Top of a steel darkroom cabinet, 400 wide and 380 mm deep. A camera looks down through it, and a filter wheel turns just below. Datum: centre of the upper face, x to the right seen from behind, y to the front.

- Lens axis at (0, 0). A 16 mm thick head plate on top has a 58 mm lens opening there.
- Wheel axis at (-84, 0): a 14 mm bush passes through. Below it turns a 28 mm hub, whose top is 2.3 mm under the datum face.
- The head plate's M4 screws come from above at (-108, -88), (-108, 30), (48, -20) and (48, 30). Its front edge is at y = 42.
- A 100 N push from any side, 204 mm above the roof, bends nothing permanently.
- The side walls end 16 mm below the top and are welded on there.
- 9.5 mm below the top: M4 studs of the front panel at x = ±70, and M4 screws of the rear panel at x = -165 and 0.
- 300 a year.

I fold the roof as a shallow pan from 1.5 mm DC01, laser-cut, then welded to the cabinet and powder-coated. Its 16 mm rim meets the tops of the side walls. Past the bend the rim has 13 mm of flat, and the line of studs and screws 9.5 mm down runs along its middle. The pressed-in nuts therefore keep clear of both bend and edge.

The lens hole is 60 mm, 2 more than the head plate's, so the machined plate sets the opening and the sheet never intrudes. The hole round the wheel's axis is 32 mm. The hub runs only 0.8 mm below the sheet, and this leaves 2 mm round it should the sheet dip there.

Four 5.4 mm holes take clinch nuts for the head plate. A forward push makes 100 N x 204 mm = 20.4 N m and tips the plate about its front edge. The rearmost screw, 130 mm behind that edge, then pulls with about 157 N.

The model, in CadQuery:

```python
"""Roof."""

import math

import cadquery as cq

WIDTH = 400
DEPTH = 380
SHEET = 1.5  # every bend has an inside radius of one thickness
MID = DEPTH / 2
ROOF_LIP = 16
STUD_HOLE = 6
LIGHT_HOLE = 58
WHEEL_ARM = 84
HUB_D = 28
ROOF_SEATS = [(-165, 9.5), (0, 9.5)]
HEAD_SEATS = [(-108, 102), (-108, 220), (48, 170), (48, 220)]
ARCH_STUDS = [(70, 9.5), (-70, 9.5)]
CLINCH_HOLE = 5.4


def flange(reach, span, t, height, length):
    """A bend and the flange past it, folded up at the +y edge."""
    y, s = reach / 2 - 2 * t, math.sqrt(0.5)
    bend = (
        cq.Workplane("YZ")
        .moveTo(y, 0)
        .threePointArc((y + 2 * t * s, 2 * t * (1 - s)), (y + 2 * t, 2 * t))
        .lineTo(y + t, 2 * t)
        .threePointArc((y + t * s, 2 * t - t * s), (y, t))
        .close()
        .extrude(span / 2, both=True)
    )
    wall = cq.Workplane("XY", origin=(0, y + t, 2 * t)).box(
        length, t, height - 2 * t, centered=(True, False, False)
    )
    return bend.union(wall)


def pan(w, d, t, height):
    """A tray whose four flanges close at the corners."""
    flat_w, flat_d = w - 4 * t, d - 4 * t
    long = flange(d, flat_w, t, height, w - 2 * t - 0.4)
    short = flange(w, flat_d, t, height, d - 2 * t - 0.4)
    sheet = cq.Workplane("XY").box(flat_w, flat_d, t, centered=(True, True, False))
    for side, angle in ((long, 0), (short, 90), (long, 180), (short, 270)):
        sheet = sheet.union(side.rotate((0, 0, 0), (0, 0, 1), angle))
    return sheet


def holes(plane, origin, places, d, depth=6):
    """Round holes that start at origin and run along the plane's normal."""
    return cq.Workplane(plane, origin=origin).pushPoints(places).circle(d / 2).extrude(depth)


# the roof lies upside down, so x is mirrored
below = (0, 0, -2)
result = (
    pan(WIDTH, DEPTH, SHEET, ROOF_LIP)
    .cut(holes("XY", below, [(0, 0)], LIGHT_HOLE + 2))
    .cut(holes("XY", below, [(WHEEL_ARM, 0)], HUB_D + 4))
    .cut(holes("XZ", (0, DEPTH / 2 + 2, 0), ARCH_STUDS, STUD_HOLE))
    .cut(holes("XZ", (0, -DEPTH / 2 + 4, 0), [(-x, z) for x, z in ROOF_SEATS], CLINCH_HOLE))
    .cut(holes("XY", below, [(-x, y - MID) for x, y in HEAD_SEATS], CLINCH_HOLE))
)
```
